Buyers bolt their grippers to this part, at the very end of a robot arm. Its outer face must follow ISO 9409-1-50-7-M6. Count on many tool changes.

Depths are from the tool face, along the last axis.
- The reducer's output, Ø38, has its face at 16. It has six M4 threads on Ø22 and a 3 mm dowel at radius 15.5, midway between two of them.
- The reducer's fixed body, Ø63, starts at 19, and its wider flange, Ø79, at 26. Please cover the gap round the body against dust and chips.
- To set zero, a 6 mm gauge pin is laid lengthwise at radius 38 and must find a notch, 30° clockwise of the dowel as seen from the tool.

The payload is 10 kg, with its centre up to 100 mm ahead and 80 mm aside. The drive turns it with up to 33 N m. Nothing may stand proud of the tool face or in its centring recess. 300 a year.

The standard fixes the front: a Ø63 h8 rim, a Ø31.5 H7 recess 6 mm deep, seven M6 threads on Ø50 and a 6 mm H7 pin hole. What remains is the back, the fastening and the material.

I turn it from 42CrMo4 and blacken it. Threads and fits that see many tool changes wear more slowly in this steel than in aluminium, and at Ø72 × 25 mm the extra mass is small.

A 2 mm deep recess centres it on the output. Six M4 screws clamp it; at about 4 kN each they hold 6 × 4000 × 0.15 × 0.011 = 40 N m by friction, above the drive's 33. Their heads are sunk 0.5 mm below the floor of the tool's recess, so a gripper's centring boss has its full depth. The dowel stands in a slot and sets the angle.

Behind, a skirt reaches over the fixed body with 1 mm of clearance and ends 1 mm before its flange. The M6 threads are blind, so chips cannot fall through. The zero notch runs down the Ø72 outside.

The model, in build123d:

```python
"""Tool flange. Z points outward along the last axis, from the wrist's centre; the tool face is at z = 140, so a depth of 16 is z = 124."""

import math
from dataclasses import dataclass
from build123d import *

CUT = Mode.SUBTRACT


def polar(radius, angle, centre=(0, 0)):
    return centre[0] + radius * math.cos(math.radians(angle)), centre[1] + radius * math.sin(math.radians(angle))


def ring(pcd, count, start=0, centre=(0, 0)):
    return [polar(pcd / 2, start + 360 * k / count, centre) for k in range(count)]


def point(axis, level, spot=(0, 0)):
    """A spot is (y, z) across X, (x, z) across Y and (x, y) across Z; its level is measured along that axis."""
    return Vector({"X": (level, *spot), "Y": (spot[0], level, spot[1]), "Z": (*spot, level)}[axis[-1]])


def frame(origin, z, x):
    return Location(Plane(origin, x_dir=x, z_dir=z))


def where(place, spot):
    return (place * Pos(spot)).position


def heading(place, way):
    return where(place, way) - place.position


J2_AT = (-185, 520)  # shoulder axis: x, z
UPPER_ARM, ELBOW_RISE, FOREARM, WRIST = 618, 170, 676, 140
LEAN, TILT = 31, 60  # upper arm back from upright, flange down from level
FLOOR = Rot(0, 0, 90)
PIVOT = FLOOR * Pos(point("Y", 0, J2_AT))
ARM = PIVOT * Rot(0, LEAN, 0)
ELBOW = Pos(where(ARM, (0, 0, UPPER_ARM))) * FLOOR
FORK = ELBOW * Pos(-FOREARM, 0, ELBOW_RISE)
HAND = FORK * Rot(0, -TILT, 0)
J6 = HAND * frame((0, 0, 0), (-1, 0, 0), (0, 1, 0))
LEAD_IN = 0.5
PITCH = {3: 0.5, 4: 0.7, 5: 0.8, 6: 1, 8: 1.25, 10: 1.5, 12: 1.75}  # ISO 261
CLEARANCE = {3: 3.4, 4: 4.5, 5: 5.5, 6: 6.6, 8: 9, 10: 11, 12: 13.5}  # ISO 273
COUNTERBORE = {3: 6, 4: 8, 5: 10, 8: 15}  # DIN 974
DRILL_POINT = 140
ZERO_PIN = 6
J6_BODY = 63
J6_OUTPUT = 38
J6_FACE = 124
J6_NOTCH = (38, 0)
TOOL_FLANGE, TOOL_SKIRT = 72, 115
TOOL_RIM, TOOL_RECESS, TOOL_PCD, TOOL_PIN = (63, 6), (31.5, 6), 50, (6, 7)  # ISO 9409-1-50-7-M6
TOOL_PIN_AT = polar(TOOL_PCD / 2, -90)


@dataclass
class Screws:
    """A pattern of screws. The threads start at a level of the frame's axis; its sign says on which side the heads are, a grip away."""

    name: str
    d: int
    length: float
    grip: float
    place: Location
    axis: str
    level: float
    spots: list
    kind: str = "ISO4762"

    @property
    def pitch(self):
        return 1 if self.kind in ("DIN908", "pipe") else PITCH[self.d]

    @property
    def thread(self):
        return math.ceil(self.length - self.grip + 1.5 * self.pitch)

    @property
    def drilled(self):
        return self.thread + 2 * self.pitch

    @property
    def counterbore(self):
        return COUNTERBORE[self.d]

    @property
    def out(self):
        return heading(self.place, point(self.axis, 1 if self.axis[0] == "+" else -1))

    @property
    def names(self):
        return [f"{self.name}-{k + 1}" for k in range(len(self.spots))]

    def mouths(self, piece=FLOOR):
        return [piece.inverse() * Location(Plane(where(self.place, point(self.axis, self.level, s)), z_dir=self.out)) for s in self.spots]


def dowels(name, d, length, *pattern):
    """Pins that clock a joint. Half of each stands out of its face."""
    return Screws(name, d, length, length / 2, *pattern, "ISO8734")


FLANGE_SCREWS = Screws("Tool flange screw", 4, 12, 5.5, J6, "+Z", J6_FACE, ring(22, 6))
TOOL_THREADS = Screws("Tool", 6, 8, 0, J6, "+Z", WRIST, ring(TOOL_PCD, 8, -90)[1:])  # ISO 9409-1
DOWEL_SLOT = 0.02, 1  # width and length of a slot beyond the size of its dowel
J6_DOWEL = dowels("J6 dowel", 3, 10, J6, "+Z", J6_FACE, [polar(15.5, 30)])
TOOL_FLANGE_SECTION = [
    (4, J6_FACE), (J6_OUTPUT / 2, J6_FACE), (J6_OUTPUT / 2, J6_FACE - 2, -LEAD_IN), (J6_BODY / 2 + 1, J6_FACE - 2), (J6_BODY / 2 + 1, TOOL_SKIRT, -LEAD_IN), (TOOL_FLANGE / 2, TOOL_SKIRT, -LEAD_IN), (TOOL_FLANGE / 2, WRIST - TOOL_RIM[1], -1),
    (TOOL_RIM[0] / 2, WRIST - TOOL_RIM[1]), (TOOL_RIM[0] / 2, WRIST, -LEAD_IN), (TOOL_RECESS[0] / 2, WRIST, -LEAD_IN), (TOOL_RECESS[0] / 2, WRIST - TOOL_RECESS[1]), (4, WRIST - TOOL_RECESS[1])]
PLANES = {"X": Plane.YZ, "Y": Plane.XZ, "Z": Plane.XY}


def outline(points):
    """A polygon; a third number rounds that corner, or chamfers it if negative."""
    with BuildSketch() as sketch:
        Polygon(*[p[:2] for p in points], align=None)
        for x, y, size in (p for p in points if len(p) > 2 and p[2]):
            corner = sketch.vertices().sort_by_distance((x, y, 0))[0]
            if size > 0:
                fillet(corner, size)
            else:
                chamfer(corner, -size)
    return sketch.sketch


def discs(d, *spots):
    with BuildSketch() as sketch:
        with Locations(*(spots or [(0, 0)])):
            Circle(d / 2)
    return sketch.sketch


def slot(width, start, end):
    with BuildSketch() as sketch:
        SlotCenterPoint(((start[0] + end[0]) / 2, (start[1] + end[1]) / 2), end, width)
    return sketch.sketch


def laid(sketch, axis, level):
    return Pos(point(axis, level)) * PLANES[axis].location * sketch


def prism(sketch, axis, start, end, mode=Mode.ADD):
    extrude(laid(sketch, axis, start), amount=abs(end - start), dir=point(axis, math.copysign(1, end - start)), mode=mode)


def turned(section, axis="Z", centre=(0, 0), mode=Mode.ADD):
    """Revolves a section of (radius, level) about an axis."""
    origin, along = point(axis, 0, centre), point(axis, 1)
    radial = point(axis, 0, (0, -1) if axis == "X" else (1, 0))
    revolve(Plane(origin, x_dir=radial, z_dir=radial.cross(along)) * outline(section), Axis(origin, along), mode=mode)


def rod(d, axis, start, end, centre=(0, 0), mode=Mode.ADD):
    prism(discs(d, centre), axis, start, end, mode)


def holes(section, places):
    with BuildPart() as tool:
        turned(section)
    add([place * tool.part for place in places], mode=CUT)


def drill_point(d):
    return d / 2 / math.tan(math.radians(DRILL_POINT / 2))


def tapped(screws, piece=FLOOR, through=None):
    """The threads for a pattern of screws, in a piece that lies at that place: blind, or through a wall of that thickness."""
    r, core = screws.d / 2, (screws.d - screws.pitch) / 2
    floor = [(r, -through), (0, -through)] if through else [(r, -screws.thread), (core, -screws.thread), (core, -screws.drilled), (0, -screws.drilled - drill_point(2 * core))]
    holes([(0, 0), (r, 0), *floor], screws.mouths(piece))


def cleared(screws, piece=FLOOR, counterbore=None):
    """Their clearance holes, with a counterbore (diameter, height) above the grip."""
    r = CLEARANCE[screws.d] / 2
    top = [(counterbore[0] / 2, screws.grip), (counterbore[0] / 2, screws.grip + counterbore[1]), (0, screws.grip + counterbore[1])] if counterbore else [(0, screws.grip)]
    holes([(0, 0), (r, 0), (r, screws.grip), *top], screws.mouths(piece))


def reamed_section(d, mouth, floor):
    r, on = (d - 0.2) / 2, math.copysign(1, floor - mouth)
    return [(0, mouth), (d / 2, mouth), (d / 2, floor), (r, floor), (r, floor + on), (0, floor + on * (1 + drill_point(2 * r)))]


def reamed(d, axis, mouth, floor, centre):
    turned(reamed_section(d, mouth, floor), axis, centre, CUT)


def dowel_slot(pins, centre=(0, 0), cutter=0):
    """Beside a pilot or a first dowel, a dowel stands in a radial slot and sets only the angle."""
    x, y = spot = pins.spots[-1]
    return slot(pins.d + DOWEL_SLOT[0] - cutter, *ring(DOWEL_SLOT[1], 2, math.degrees(math.atan2(y - centre[1], x - centre[0])), spot))


def slotted(pins, centre=(0, 0), through=None):
    depth = through or pins.grip + 1
    prism(dowel_slot(pins, centre), pins.axis[1], pins.level, pins.level + (depth if pins.axis[0] == "+" else -depth), CUT)


def zero_notch(axis, seam, end, spot):
    rod(ZERO_PIN, axis, seam, end, spot, CUT)


with BuildPart() as flange:
    turned(TOOL_FLANGE_SECTION)
    cleared(FLANGE_SCREWS, J6, (FLANGE_SCREWS.counterbore, 5))
    tapped(TOOL_THREADS, J6)
    reamed(TOOL_PIN[0], "Z", WRIST, WRIST - TOOL_PIN[1], TOOL_PIN_AT)
    slotted(J6_DOWEL)
    zero_notch("Z", WRIST, TOOL_SKIRT, J6_NOTCH)

result = flange.part
```
